Design the water vessel of a wood-fired samovar, open at the top. Heights are from the rim of the neck that carries it, Ø112 outside and Ø110.5 inside.

- Hold at least 5 litres with the water 20 mm below the rim, round a central fire tube of Ø90 that narrows to Ø60 above 135 mm.
- The fire tube's flange, Ø118, is welded watertight to the floor. Under it lies a grate, Ø102 × 1.9 mm, open to the neck below for air and ash. One spot weld keeps it from rattling; otherwise it is free to grow.
- Tap: axis at 44 mm, its Ø16 land meeting the wall 102 mm from the axis. The shank is Ø13.2 with flats 11.5 mm apart, top and bottom, and must not turn. A Ø22 gasket and a Ø27 washer inside need a flat.
- Two opposite handle brackets, curved to radius 105 mm at 153 mm height, each pass on 160 N upward, 58 mm out.
- The lid has a lip of Ø258.8 inside and a channel of Ø243.4 that hangs 5.6 mm inside the mouth. The lid's seat is at 211.5 mm.
- Drinking water at 100 °C. 20,000 a year.

A drawn shell has no seam to leak, so the tank is one blank of 0.76 mm stainless 304, taken through three draws with one anneal. It holds 5.3 litres at the fill line.

The wall opens 1° towards the mouth and the corners are generous, as the draw needs. Near the top it steps out to a band of Ø248, which gives the lid's channel about 1.5 mm of room. The rim is turned out and down, which stiffens the mouth and leaves no raw edge on top.

The floor has a well 2.3 mm deep with a Ø84 opening. The 1.9 mm grate lies on the ledge with 0.4 mm above it, under the fire tube's flange. From below, the same well centres the tank in the neck.

At the tap the wall is pressed flat over about 30 mm. The hole there is Ø13.5 with flats 11.7 mm apart, so the shank cannot turn. Holes are pierced last, so drawing does not distort them.

CAD program (CadQuery, mm):

```python
"""Tank. z = 0 is the table under the samovar; the neck's rim, the brief's datum, is at z = 124."""

from math import copysign, radians, sin, tan
import cadquery as cq

SHELL_T = 0.76
FLOOR_Z = 124
TAP_Z = 168
BRACKET_Z = 277
RIM_Z = 335.5
FLANGE_R = 59
LEDGE_R = 42
WELL_Z = FLOOR_Z - 2.3
TANK_R, WALL_DRAFT, BAND_R, BEAD_R = 105, 1, 124, 127.5
SEAT_Y, SEAT_H, SEAT_RAMP = 102, 30, 8  # flat behind the tap's collar
NECK_R = 56


def wall_r(z):
    return TANK_R + (z - BRACKET_Z) * tan(radians(WALL_DRAFT))


TANK = [(LEDGE_R, WELL_Z, 0), (NECK_R - 3, WELL_Z, 2), (NECK_R - 1.6, FLOOR_Z, 1.4), (FLANGE_R + 3, FLOOR_Z, 8), (83, 140, 10), (wall_r(144), 144, 13),
        (wall_r(296), 296, 3), (BAND_R, 303, 10), (BAND_R, RIM_Z - SHELL_T, 1.6), (BEAD_R, RIM_Z - SHELL_T, 1.6), (BEAD_R, 332.8, 0)]
SHANK_HOLE = 13.5
SHANK_FLATS = 11.5
KEY_PLAY = 0.2


def outline(corners):
    """A closed XZ profile from (x, z, corner radius); the first corner is sharp."""
    points = [cq.Vector(x, z) for x, z, _ in corners]
    profile = cq.Workplane("XZ").moveTo(points[0].x, points[0].y)
    for i in range(1, len(corners)):
        p, r = points[i], corners[i][2]
        if r == 0:
            profile = profile.lineTo(p.x, p.y)
            continue
        back = (points[i - 1] - p).normalized()
        ahead = (points[(i + 1) % len(points)] - p).normalized()
        half = back.getAngle(ahead) / 2
        start = p + back * (r / tan(half))
        middle = p + (back + ahead).normalized() * (r / sin(half) - r)
        end = p + ahead * (r / tan(half))
        profile = profile.lineTo(start.x, start.y).threePointArc((middle.x, middle.y), (end.x, end.y))
    return profile.close()


def sheet_section(corners, t):
    """The section of a sheet that lies left of a line through (x, z, corner radius)."""
    normals = [cq.Vector(a[1] - b[1], b[0] - a[0]).normalized() for a, b in zip(corners, corners[1:])]
    inner = []
    for (x, z, r), n1, n2 in zip(corners, normals[:1] + normals, normals + normals[-1:]):
        shift = (n1 + n2) * (t / (1 + n1.dot(n2)))
        # the arcs of both faces share their centres
        inner.append((x + shift.x, z + shift.y, r - copysign(t, n1.cross(n2).z) if r else 0))
    return outline(corners + inner[::-1])


def revolved(section):
    return section.revolve(360, (0, 0, 0), (0, 1, 0))


def keyed_hole(d, flats, depth):
    plane = cq.Workplane("XZ", origin=(0, 0, TAP_Z))
    return plane.circle(d / 2).extrude(depth).intersect(plane.rect(2 * d, flats + KEY_PLAY).extrude(depth))


def drawn_tank():
    def seat(y):
        return (
            cq.Workplane("YZ")
            .polyline([(-y, FLOOR_Z), (-y, TAP_Z + SEAT_H / 2), (-y - 2, TAP_Z + SEAT_H / 2 + SEAT_RAMP), (-BAND_R, TAP_Z)])
            .close()
            .extrude(SEAT_H, both=True)
        )

    return (
        revolved(outline([(0, FLOOR_Z, 0), *TANK[3:6], (TANK_R, BRACKET_Z, 0), (0, BRACKET_Z, 0)]))
        .intersect(seat(SEAT_Y - SHELL_T))
        .union(revolved(sheet_section(TANK, SHELL_T)))
        .cut(seat(SEAT_Y))
    )


result = drawn_tank().cut(keyed_hole(SHANK_HOLE, SHANK_FLATS, BAND_R))
```
